Job: close the rear of a drone's body, between two plates 42 mm apart, and carry the two radio antennas. 50 a year.

Datum: the aircraft's centre at the lower plate's upper face, y to the rear.

- Rear edge of the plates at y = 293 mm, then sides 243.5 mm from the centre that face 53.5° either way from the rear.
- Arms leave at 30° either side of the rear. Keep 25 mm from their midlines. Their root blocks, 48 mm wide, fill the height between the plates out to 222.5 mm from the centre; a nose 35 mm wide goes on from there.
- Both plates have 3.4 mm holes at (±107.5, 245.1). The lower ones are for fixing this part; M3 canopy screws enter through the upper ones and are undone often.
- Antennas: M6 × 0.75 bulkhead sockets with 9 mm flanges inside, centred at (±90, 300, 17), level and pointing 31° outward from the rear. Each carries a 14 g antenna about 120 mm long that gets knocked.
- Rain and dust stay out.

The antennas sit almost on the corners where the rear wall meets the slanted sides, so there is no flat face for a nut. I print the part in PA12 powder, which lets me set a boss at the needed angle without a mould.

Each boss is 14 mm across and 7 mm long, with a 6.3 mm hole for the socket. A 16 mm spot face outside gives the nut a flat seat square to the antenna. The boss spreads a knock into the wall, which is only 2.1 mm thick there and 1.4 mm on the slope below.

The rest is a channel with flanges against both plates and closed ends 25.2 mm from the arms' midlines. Two columns, 8.4 mm across and 42 mm high, keep the plates apart under the screws. Below they have 2.3 mm pilots for thread-forming screws. Above they have 4 mm holes for melted-in M3 inserts, which stand repeated use.

The part alone doesn't keep rain out. Each end leaves a gap of 1.2 mm beside the arm's root block, 42 mm high, the flanges lie dry on the plates, and the antenna sockets lie dry on the print. At assembly, silicone must fill both gaps and bed the flanges and sockets.

CAD program (build123d, mm):

```python
"""Tail band. The lower plate's upper face, the brief's datum, lies at z = 440 here."""

import functools
import math
from build123d import *

CUT = Mode.SUBTRACT
PILOT = {2.2: 1.8, 2.9: 2.3}  # for thread-forming screws
PLATE = (221.5, 243.5, 293)
DIAGONAL = 36.5  # the way that the diagonal sides face, from +x
PLATE_T = 2
BELLY_Z = 438
FLOOR_Z = BELLY_Z + PLATE_T
FRAME_GAP = 42
ROOF_Z = FLOOR_Z + FRAME_GAP
NOTCH_HALF = 25  # each diagonal arm's root lies in a notch
ROOT_R = 232
BLOCK_STEP = -9.5
CANOPY_SCREWS = ((243, -29.5), (266, 29.5))  # along and across the arm at 60 degrees
AERIAL_AT = (90, 300, 457)
AERIAL_WAY = 59
BAND_ROWS = ((0, FLOOR_Z), (7.5, 447), (8.5, 466), (0, ROOF_Z))
BAND_WALL, BAND_FLANGE, BAND_GAP = 2, 9, 0.2
COLUMN_D = 9


def sin(a):
    return math.sin(math.radians(a))


def cos(a):
    return math.cos(math.radians(a))


def polar(r, a):
    return r * cos(a), r * sin(a)


def turned(point, a):
    return point[0] * cos(a) - point[1] * sin(a), point[0] * sin(a) + point[1] * cos(a)


def quarters(x, y):
    return [(x, y), (-x, y), (-x, -y), (x, -y)]


def rod(d, start, way, length, mode=Mode.ADD, end_d=None):
    """A cylinder or cone from a point along a way."""
    with Locations(Plane(start, z_dir=way)):
        if end_d is None:
            Cylinder(d / 2, length, align=(Align.CENTER, Align.CENTER, Align.MIN), mode=mode)
        else:
            Cone(d / 2, end_d / 2, length, align=(Align.CENTER, Align.CENTER, Align.MIN), mode=mode)


def hole(d, start, way, depth, lead_in=0):
    rod(d, start, way, depth, CUT)
    if lead_in:
        rod(d + 2 * lead_in, start, way, lead_in, CUT, d)


def octagon(offset=0.0):
    """The corners of the plates' outline, moved outward by an offset."""
    half_x, diagonal, half_y = (v + offset for v in PLATE)
    side = (half_x, (diagonal - half_x * cos(DIAGONAL)) / sin(DIAGONAL))
    end = ((diagonal - half_y * sin(DIAGONAL)) / cos(DIAGONAL), half_y)
    return [side, end, (-end[0], end[1]), (-side[0], side[1]), (-side[0], -side[1]), (-end[0], -end[1]), (end[0], -end[1]), (side[0], -side[1])]


UP = (0, 0, 1)
DOWN = (0, 0, -1)
SIDE_COLUMN, END_COLUMN = (turned(p, 60) for p in CANOPY_SCREWS)


@functools.cache
def band_body(inset):
    with BuildPart() as body:
        for offset_, z in BAND_ROWS:
            with BuildSketch(Plane.XY.offset(z)):
                Polygon(*octagon(offset_ - inset), align=None)
        loft(ruled=True)
    return body.part


def sector(first, second, inset):
    """The room between the notches of two neighbouring arms."""
    half = NOTCH_HALF + BAND_GAP + inset
    with BuildSketch(Plane.XY.offset(FLOOR_Z)) as room:
        Polygon(polar(2 * half, (first + second) / 2), turned((400, half), first), turned((400, -half), second), align=None)
    return room.sketch


def band_section(first, second, columns, inserts):
    """One length of the band, between two arms: a channel with end walls, and columns for the screws."""
    outside, inside = band_body(0), band_body(BAND_WALL + 0.1)
    with BuildPart() as band:
        extrude(sector(first, second, 0), amount=FRAME_GAP)
        add(outside, mode=Mode.INTERSECT)
        with BuildPart(mode=CUT):
            extrude(Pos(0, 0, BAND_WALL) * sector(first, second, BAND_WALL), amount=FRAME_GAP - 2 * BAND_WALL)
            add(inside, mode=Mode.INTERSECT)
        with BuildSketch(Plane.XY.offset(FLOOR_Z)):
            Polygon(*octagon(-BAND_FLANGE), align=None)
            for a, s in ((first, 1), (second, -1)):
                if a % 180:
                    with Locations(Rot(0, 0, a) * Pos(ROOT_R + BLOCK_STEP, s * (NOTCH_HALF + BAND_GAP + BAND_WALL - 10))):
                        Rectangle(80, 20, align=(Align.MIN, Align.CENTER), mode=CUT)
        extrude(amount=FRAME_GAP, mode=CUT)
        for x, y in columns:
            rod(COLUMN_D - 0.6, (x, y, FLOOR_Z), UP, FRAME_GAP)
            hole(PILOT[2.9], (x, y, FLOOR_Z), UP, 10)
        for x, y in inserts:
            hole(4, (x, y, ROOF_Z), DOWN, 7)
    return band.part


columns = quarters(*END_COLUMN)[:2]
plain = band_section(60, 120, columns, columns)
with BuildPart() as band:
    add(plain)
    for s in (-1, 1):
        way = Vector(s * cos(AERIAL_WAY), sin(AERIAL_WAY), 0)
        start = Vector(s * AERIAL_AT[0], *AERIAL_AT[1:]) - way * 6
        rod(14, start, way, 7)
        hole(6.3, start, way, 7)
        hole(16, start + way * 7, way, 6)

result = band.part
```
